The front half of a desk monitor's case carries the picture tube, the chassis and the hand controls. Measure x from the middle, y rearward from the front, z from the desk. The tube's axis is at z 215.5. Its face, crowned at y 6.5, curves about an upright axis at 663.5 mm radius and shows 240 by 180 mm. Its lugs press with 24 N each at y 54, x ±152, 118 above and below the axis, on 4.8 mm tapping screws. The rear cabinet meets it at y 125, with 4.2 mm tapping screws at y 56, x ±161, 77 above and below the axis. Round these screws the cabinet has cups 4 mm deep, which fit over the front half's bosses with 0.3 mm of play; its rim keeps 1.25 mm of wall outside a step 3.25 mm deep. A 2.5 mm thick chassis tray slides in from behind at z 71, on x ±110, and its side claws catch at y 118. At z 69 sit 12 mm knobs (x -73, -33), a lamp (54) and a 20 by 11 mm button (80). It encloses mains voltage. Yearly need: 150,000.

Mains inside and a heavy tube call for flame-retardant ABS in 3 mm walls. It is moulded with the draw fore and aft and 1 degree of draft.

The front takes a 670 mm radius about the same axis as the glass. A reveal 5 mm deep then stops 1.5 mm short of the tube everywhere. Its outer flank narrows towards the rear by 1 degree a side, to leave the mould's core; leaning the other way, it would lock there by 0.04 mm. The window, about 279 by 207 mm, leaves 19 mm beside the picture and 13 above and below.

Each lug bears on a 10 mm boss with a 3.9 mm pilot hole. The boss is long, so 1.4 mm ribs tie it to both nearby walls; they thicken to only 2 mm at the front, to keep their sink marks small. The cabinet's screws get 8.5 mm bosses with one rib each. Plain bosses would leave sink marks on the front: draft brings their walls to 3.6 and 3.1 mm where they meet its 3 mm. So the pilot holes run 1 mm into the front wall, and a groove 1 mm deep and 1.4 mm wide rings each boss's foot, broken only by the ribs; a textured front hides what is left.

Two upright runners, 1.4 mm thick at the seam and 3 mm at the control strip, carry the tray and end in forks with 0.25 mm of play. The strip's wall has the same 1 mm groove on both sides of each, against sink marks. Windows in the side walls take its claws, and these alone need slides. A well guides the button with 0.3 mm round it. The cabinet's cups locate it on their bosses; at the seam a 3 mm lip, with 0.55 mm of play, covers the joint.

The model, in FreeCAD:

```python
"""Bezel."""

import FreeCAD as App
import Part
from FreeCAD import Vector
from math import radians, sqrt, tan

WIDTH = 348
HEIGHT = 355
WALL, DRAFT, RIB = 3, 1, 1.8
GROOVE = 1  # depth of the grooves beside bosses and runners, against sink marks
HEAD_Z, HEAD_R = 76, (8, 14)  # underside of the head, round the picture; lower and upper corner radii
AXIS_Z = (HEAD_Z + HEIGHT) / 2
FRONT_R, EDGE_R = 670, 4
WINDOW, WINDOW_R, REVEAL = (280, 208), 3, 5
SEAM_Y = 125
BELLY_HALF, BELLY_Z, BELLY_TOP, BELLY_R = 128, 41.5, 130, (7, 7)
STRIP_Y, STRIP_Z, CHIN_Y = 30, 58, 66  # control strip, and where its chamfer meets the floor
LIP = 3
LIP_INSET = 1.8
PLAY = 0.25
PILLAR_X = 161
PILLAR_Z = 77
PILLAR_Y = 56
PILLAR_CUP = 4
CONTROL_Z, SHAFT_H = 69, 10
FRONT_KNOBS = {"Contrast": -73, "Brightness": -33}
KNOB_D = 12
LAMP_X = 54
BUTTON_X = 80
BUTTON = (20, 11)
WELL_Y = 46
WELL_FLOOR = 2
LUG_X = 152
LUG_Z = 118
LUG_Y = 54
BOARD_Z = CONTROL_Z + SHAFT_H
TRAY_FRONT = 40
TRAY_H = 8
TRAY_T = 2.5
TRAY_Z = BOARD_Z - TRAY_H
FORK_X = 110
RUNNER_T = 1.4
RUNNER_FALL = 0.7
LEAD_IN = 3
CLAW_Y = 118
CLAW_X = 123.8
LUGS = [(sx * LUG_X, sz * LUG_Z) for sz in (1, -1) for sx in (1, -1)]
PILLARS = [(sx * PILLAR_X, sz * PILLAR_Z) for sz in (1, -1) for sx in (1, -1)]


def outline(y, half, low, top, radii, inset):
    """A section of the case at y, drawn inset from the outside."""
    side, bottom, head_line = half - inset, low + inset, top - inset
    a, b = (radius - inset for radius in radii)
    a_mid, b_mid = (radius * (1 - sqrt(0.5)) for radius in (a, b))

    def at(x, z):
        return Vector(x, y, z)

    edges = [
        Part.LineSegment(at(a - side, bottom), at(side - a, bottom)),
        Part.Arc(at(side - a, bottom), at(side - a_mid, bottom + a_mid), at(side, bottom + a)),
        Part.LineSegment(at(side, bottom + a), at(side, head_line - b)),
        Part.Arc(at(side, head_line - b), at(side - b_mid, head_line - b_mid), at(side - b, head_line)),
        Part.LineSegment(at(side - b, head_line), at(b - side, head_line)),
        Part.Arc(at(b - side, head_line), at(b_mid - side, head_line - b_mid), at(-side, head_line - b)),
        Part.LineSegment(at(-side, head_line - b), at(-side, bottom + a)),
        Part.Arc(at(-side, bottom + a), at(a_mid - side, bottom + a_mid), at(a - side, bottom)),
    ]
    return Part.Wire([edge.toShape() for edge in edges])


def loft(*sections):
    """A ruled solid through the sections."""
    return Part.makeLoft(list(sections), True, True)


def lean(y):
    """How far the draft has drawn the case in at y."""
    return abs(y - SEAM_Y) * tan(radians(DRAFT))


def head(y, inset):
    return outline(y, WIDTH / 2 - lean(y), HEAD_Z + lean(y), HEIGHT - lean(y), HEAD_R, inset)


def floor_z(y):
    return BELLY_Z + lean(y)


def belly(y, inset, low=None):
    return outline(y, BELLY_HALF - lean(y), low or floor_z(y), BELLY_TOP - lean(y), BELLY_R, inset)


def crown(inset):
    """All that lies behind the curved front, less inset."""
    return Part.makeCylinder(FRONT_R - inset, 2 * HEIGHT, Vector(0, FRONT_R, AXIS_Z - HEIGHT))


def bezel_form(inset):
    # the head starts 1 mm ahead of the crown, which trims it
    form = loft(head(-1, inset), head(SEAM_Y, inset)).common(crown(inset))
    front = min(form.Faces, key=lambda face: face.CenterOfMass.y)
    form = form.makeFillet(EDGE_R - inset, front.Edges)
    chin = loft(
        belly(STRIP_Y + inset, inset, STRIP_Z),
        belly(CHIN_Y + inset / 2, inset),
        belly(SEAM_Y, inset),
    )
    return form.fuse(chin).removeSplitter()


def seam_plug(inset, length):
    """The section at the seam, drawn inset and run rearward."""
    run = Vector(0, length, 0)
    upper = Part.Face(head(SEAM_Y, inset)).extrude(run)
    lower = Part.Face(belly(SEAM_Y, inset)).extrude(run)
    return upper.fuse(lower).removeSplitter()


def rounded_block(y, z, width, height, radius, length, taper):
    """A block with rounded corners, run from y towards the user and narrowed by taper."""
    size = (width / 2, z - height / 2, z + height / 2, (radius, radius))
    return loft(outline(y, *size, 0), outline(y - length, *size, length * tan(radians(taper))))


def rectangle(x, y, z, width, height):
    """An upright rectangle centred on x, y, z."""
    w, h = width / 2, height / 2
    corners = [(-w, -h), (w, -h), (w, h), (-w, h), (-w, -h)]
    return Part.makePolygon([Vector(x + dx, y, z + dz) for dx, dz in corners])


def bar(x, y, z, width, height, length, draft=0.5):
    """A square-cornered bar, run from y towards the user and widened by its draft."""
    grow = 2 * length * tan(radians(draft))
    return loft(
        rectangle(x, y, z, width, height),
        rectangle(x, y - length, z, width + grow, height + grow),
    )


def peg(x, y, z, radius, length, taper):
    """A round peg, run from y towards the user and narrowed by taper."""
    cone = Part.makeCone(radius, radius - length * tan(radians(taper)), length)
    turn = App.Rotation(Vector(1, 0, 0), 90)
    if x < 0:  # keeps the seam on the outer side, under the rib
        turn = turn * App.Rotation(Vector(0, 0, 1), 180)
    cone.Placement = App.Placement(Vector(x, y, z), turn)
    return cone


def window(grow):
    return rounded_block(
        STRIP_Y,
        AXIS_Z,
        WINDOW[0] + 2 * grow - 1,
        WINDOW[1] + 2 * grow - 1,
        WINDOW_R + grow,
        STRIP_Y + 1,
        -DRAFT,  # wider towards the user, so the reveal's flank leaves the core
    )


def button_well(grow, depth):
    """The pocket that guides the button, from the strip to depth."""
    length = depth - STRIP_Y - (grow > 1) + (grow < 1)
    return rounded_block(
        depth, CONTROL_Z, BUTTON[0] + 2 * grow, BUTTON[1] + 2 * grow, 1 + grow, length, -0.5
    ).translated(Vector(BUTTON_X, 0, 0))


def claw_windows():
    width, depth, height = 80, 10 + 2 * PLAY, TRAY_T + 2 * PLAY
    return [
        Part.makeBox(
            width,
            depth,
            height,
            Vector(
                side * (CLAW_X + 40) - width / 2,
                CLAW_Y - 5 - depth / 2,
                TRAY_Z + TRAY_T / 2 - height / 2,
            ),
        )
        for side in (1, -1)
    ]


# bosses and ribs
works = []
hollows = []  # pilot holes, and the tray's room in its runners
grooves = []  # cut before the works are added, which then stand in them
for places, y, d, pilot, proud in ((LUGS, LUG_Y, 10, 3.9, 1), (PILLARS, PILLAR_Y, 8.5, 3.4, PILLAR_CUP + 1)):
    for x, z in places:
        works.append(peg(x, y, AXIS_Z + z, d / 2, y, -0.5))
        reach = WIDTH / 16 if x > 0 else -WIDTH / 16
        works.append(bar(x + reach, y - proud, AXIS_Z + z, WIDTH / 8, RIB - 0.4, y))
        if places is LUGS:
            reach = WIDTH / 16 if z > 0 else -WIDTH / 16
            works.append(bar(x, y - proud, AXIS_Z + z + reach, RIB - 0.4, WIDTH / 8, y))
        hollows.append(peg(x, y, AXIS_Z + z, pilot / 2, y, 0.5))
        grooves.append(peg(x, y, AXIS_Z + z, d / 2 + 2, y, 0.5))

# runners that carry the tray, and lead its tongues into their forks
run, jaw = SEAM_Y - TRAY_FRONT, TRAY_T + PLAY
runner_h = BOARD_Z - 2 - BELLY_Z
for x in (-FORK_X, FORK_X):
    works.append(bar(x, SEAM_Y, BELLY_Z + runner_h / 2, RUNNER_T, runner_h, SEAM_Y - STRIP_Y))
    groove_l = TRAY_FRONT - STRIP_Y - WALL + GROOVE
    grooves.append(bar(x, TRAY_FRONT, CONTROL_Z, 2 * WALL, 17, groove_l, -0.5))  # as high as the strip's wall
    profile = [
        (0, 0),
        (run - 6, -RUNNER_FALL),
        (run, -RUNNER_FALL - LEAD_IN),
        (run, TRAY_H),
        (24, TRAY_H),
        (24, jaw + LEAD_IN),
        (18, jaw + 0.2),
        (0, jaw),
        (0, 0),
    ]
    wire = Part.makePolygon([Vector(x - WALL, TRAY_FRONT + py, TRAY_Z + pz) for py, pz in profile])
    hollows.append(Part.Face(wire).extrude(Vector(2 * WALL, 0, 0)))
works.append(button_well(RIB + 0.3, WELL_Y + WELL_FLOOR))
works = works[0].multiFuse(works[1:]).cut(hollows).common(bezel_form(WALL / 2))

reveal = window(WALL).common(crown(WALL / 2)).cut(crown(REVEAL))

bezel = (
    bezel_form(0)
    .fuse(seam_plug(LIP_INSET, LIP))
    .cut(bezel_form(WALL))
    .cut(seam_plug(WALL, LIP))
    .cut(Part.makeCompound(grooves).common(crown(WALL - GROOVE)))
    .fuse(works)
    .fuse(reveal)
    .cut(window(0))
    .cut(button_well(0.3, WELL_Y))
)

# for the button's stem and hooks
rearward = Vector(0, 1, 0)
bezel = bezel.cut(Part.makeCylinder(1.7, WELL_FLOOR, Vector(BUTTON_X, WELL_Y, CONTROL_Z), rearward))
for side in (1, -1):
    hook_x = BUTTON_X + side * (BUTTON[0] - 2.2) / 2
    bezel = bezel.cut(Part.makeBox(2.8, WELL_FLOOR, 6, Vector(hook_x - 1.4, WELL_Y, CONTROL_Z - 3)))

openings = [(x, KNOB_D / 2 + 0.9) for x in FRONT_KNOBS.values()] + [(LAMP_X, 2.2)]
for x, radius in openings:
    bezel = bezel.cut(Part.makeCylinder(radius, WALL, Vector(x, STRIP_Y, CONTROL_Z), rearward))
bezel = bezel.cut(claw_windows())

result = bezel.removeSplitter()
Part.show(result)
```
